Inside a sealed pool robot, a pump motor hangs under a plastic lid. This part holds it and carries about 9 W of its heat to the lid, which is 3 mm thick and has pumped water outside.

Heights are from the pool floor, radii from the motor's axis. The motor's face is at 136.5 mm. It is 35.8 mm across, with a 13 mm boss, 4.5 mm high, and two M3 threads 25 mm apart. The lid's inside is a shallow cone, from 142 mm high at 17 mm radius to 135.8 mm at 53.5 mm. A centring ring of the lid, about 8 mm in radius, comes down to 139.3 mm. Four lid bosses, 6.4 mm wide, face down at 127 mm, at 26 mm radius and 45° to the threads' line; they take 2.9 mm tapping screws, and no screw may pierce the lid. On one side, square to that line, keep clear beyond 34.5 mm for electrodes. A circuit board lies at 115.6 mm, on four more lid bosses, up to 7 mm wide, at 42 mm radius and in line with the first four. The motor stalls at 0.22 N m. Quantity: 30,000 a year.

Heat decides this part. The plastic lid is the bottleneck, so the mount needs area: a flange out to 48 mm radius, 2.5 mm thick, follows the lid's cone at 1 mm. That gap takes thermal filler, which evens out tolerances. With more than 40 cm² in contact, 9 W cost about 34 K through 3 mm of plastic and only 1 K through the filler.

The motor gives off heat through its face, on a 2.5 mm plate, and through its side, in a collar 12 mm deep. Paste fills the clearance, which grows with the draft from 0.1 mm at the face to 0.5 mm at the collar's foot.

Four ears, 2.5 mm thick, meet the lid's bosses at 127 mm. The flange is slotted round the bosses and cut straight beside the electrodes. The plate has a 13.6 mm hole for the motor's boss and two for its M3 screws.

Die-cast aluminium A380 gives the cone, collar and ears in one shot at 30,000 a year, with 2° of draft on the collar's bore, the slots and the holes.

CAD program (CadQuery, mm):

```python
"""Motor mount. Carries the motor's 9 W of heat from its face and collar, laid in paste, to 40 cm2 of the lid, over which all the pumped water runs: the can stays some 45 K over the pool."""

from math import cos, radians, sin, tan
import cadquery as cq

WALL = 3
DIE_DRAFT = 2
SMALL_CLEAR = 3.3
MOTOR_Z = 136.5
MOTOR_D = 35.8
MOTOR_HOLES = 25
MOTOR_BOSS_D = 13
MOUNT_THICK, MOUNT_Z, MOUNT_SCREW_R = 2.5, 127, 26
SPREADER_R, SPREADER_FLAT, FILLER_THICK = (17.3, 48), 34.5, 1  # the mount's flange under the lid
GATE_FLAT = 47.6  # where the casting's gate is trimmed off
LID_APEX, LID_SHOULDER = (17, 145), (55, 138.5)


def lean(height, angle=DIE_DRAFT):
    """What a face of that height loses to its draft."""
    return abs(height) * tan(radians(angle))


def polar(radius, angle):
    return radius * cos(radians(angle)), radius * sin(radians(angle))


def circle_of(radius, count, first=0):
    return [polar(radius, first + 360 * k / count) for k in range(count)]


def outline(corners):
    """A closed sketch through corners; a third number rounds that corner."""
    points = [c[:2] for c in corners]
    sketch = cq.Sketch().polygon(points + points[:1])
    for corner in corners:
        if len(corner) == 3:
            nearest = cq.selectors.NearestToPointSelector((corner[0], corner[1], 0))
            sketch = sketch.vertices(nearest).fillet(corner[2]).reset()
    return sketch


def turned(corners):
    """A section (radius, height) revolved about z."""
    return cq.Workplane("XZ").placeSketch(outline(corners)).revolve(360, (0, 0, 0), (0, 1, 0))


def post(diameter, root, tip):
    """A drafted boss or core pin along z, with that diameter at its tip."""
    cone = cq.Solid.makeCone(
        diameter / 2 + lean(tip - root),
        diameter / 2,
        abs(tip - root),
        cq.Vector(0, 0, root),
        cq.Vector(0, 0, 1 if tip > root else -1),
    )
    return cq.Workplane(obj=cone)


def rib(x0, x1, y0, y1, root, tip):
    """A drafted block along z, with those sizes at its tip."""
    more = lean(tip - root)
    return (
        cq.Workplane("XY", origin=((x0 + x1) / 2, (y0 + y1) / 2, root))
        .rect(abs(x1 - x0) + 2 * more, abs(y1 - y0) + 2 * more)
        .workplane(offset=tip - root)
        .rect(abs(x1 - x0), abs(y1 - y0))
        .loft(ruled=True)
    )


def at(points, shape):
    return [shape.translate((x, y, 0)) for x, y in points]


def around(angles, shape):
    return [shape.rotate((0, 0, 0), (0, 0, 1), angle) for angle in angles]


def even(count, first=0):
    return [first + 360 * k / count for k in range(count)]


MOUNT_SCREWS = circle_of(MOUNT_SCREW_R, 4, 45)


def lid_shoulder(inset):
    return LID_SHOULDER[0] - 0.5 * inset, LID_SHOULDER[1] - 0.9 * inset


def under_lid(radius, drop=0):
    """A point that far below the inside of the lid's shallow cone."""
    (x0, z0), (x1, z1) = (LID_APEX[0], LID_APEX[1] - WALL), lid_shoulder(WALL)
    return radius, z0 + (radius - x0) * (z1 - z0) / (x1 - x0) - drop


def spreader_gaps():
    """Where the mount's flange gives way to the lid's bosses and to the electrodes."""
    slot = rib(MOUNT_SCREW_R - 4.2, 60, -4.4, 4.4, 145, MOUNT_Z)
    return [*around(even(4, 45), slot), rib(-33, 33, SPREADER_FLAT, 60, 145, MOUNT_Z + 3)]


top, bore, under = MOTOR_Z + MOUNT_THICK, MOTOR_D / 2 + 0.1, MOUNT_Z - MOUNT_THICK
(inner, outer), drop = SPREADER_R, FILLER_THICK + MOUNT_THICK

mount = turned([
    (0, top),
    (inner - 1.2, top, 0.8),
    under_lid(inner, FILLER_THICK),
    under_lid(outer - 0.15, FILLER_THICK),
    under_lid(outer, drop),
    (*under_lid(bore + 2.9, drop), 1.5),
    (bore + 2.5, under),
    (bore + lean(MOTOR_Z - under), under),
    (bore, MOTOR_Z, 0.8),
    (0, MOTOR_Z),
])
for lug in around(even(4, 45), rib(bore + 1.5, MOUNT_SCREW_R + 4, -3.7, 3.7, MOTOR_Z + 1.5, under)):
    mount = mount.union(lug)

gate = rib(GATE_FLAT, 60, -20, 20, under_lid(outer, FILLER_THICK)[1] + 1, under_lid(outer, drop)[1])
motor_screws = [(side * MOTOR_HOLES / 2, 0) for side in (-1, 1)]
for tool in [
    *spreader_gaps(),
    gate,
    post(MOTOR_BOSS_D + 0.6, top + 1, MOTOR_Z - 1),
    *at(motor_screws, post(3.3, top + 1, MOTOR_Z - 1)),
    *at(MOUNT_SCREWS, post(SMALL_CLEAR, under - 1, MOUNT_Z + 1)),
]:
    mount = mount.cut(tool)

result = mount
```
